Two upright posts frame the door of a steel cabinet. Each is welded between a floor plate and a deck plate that lie 550 apart, and each fills an outer corner of the 550 wide cabinet. The plates' corners are rounded by 6.

A levelling foot's stud, M12, comes up through the floor by 27. It stands 25 in from the cabinet's side and 20 from its front. The door's latch has a cam that closes behind the post, 40.3 from the front face. The doorway must stay at least 440 wide.

Reckon with 1,000 N down each post, from the laser on the deck and somebody leaning on it. Indoor use. The year's need is 300.

A foot stud rises inside the post's outline, so the post must be hollow. S235 tube gives that with one saw cut at each end, and it welds directly to both plates.

The latch sets the depth: 40 leaves the cam 0.3 of play. A width of 50 leaves 450 between the posts, and puts the stud in the middle of the tube. The outer corners have a radius of 4, which is about what stock tube with a 2 mm wall has. Over plates rounded by 6 they would stand 0.8 out. The plates' designer is therefore asked to round the corners of both plates by 4 instead of 6, so that the edges run flush.

With a 2 mm wall the section has about 334 mm², and 1,000 N makes 3 MPa. The wall is thus chosen for welding and for handling, not for the load. The post is 549.9 long and has no holes.

The part in CadQuery (millimetres):

```python
"""Front post."""

import cadquery as cq

SILL = 95
DECK_H = 651
TRAY_T = 3.04
POST = (50, 40)
POST_R = 4  # stock tube's corners: twice the wall
TUBE_WALL = 2
LOW, HIGH = SILL + TRAY_T, DECK_H - TRAY_T  # the frame stands between the two plates


def tube(w, h, r, length):
    """Along z, with its middle at the origin."""
    bore = (
        cq.Workplane("XY")
        .box(w - 2 * TUBE_WALL, h - 2 * TUBE_WALL, length)
        .edges("|Z")
        .fillet(r - TUBE_WALL)
    )
    return cq.Workplane("XY").box(w, h, length).edges("|Z").fillet(r).cut(bore)


result = tube(*POST, POST_R, HIGH - LOW)
```
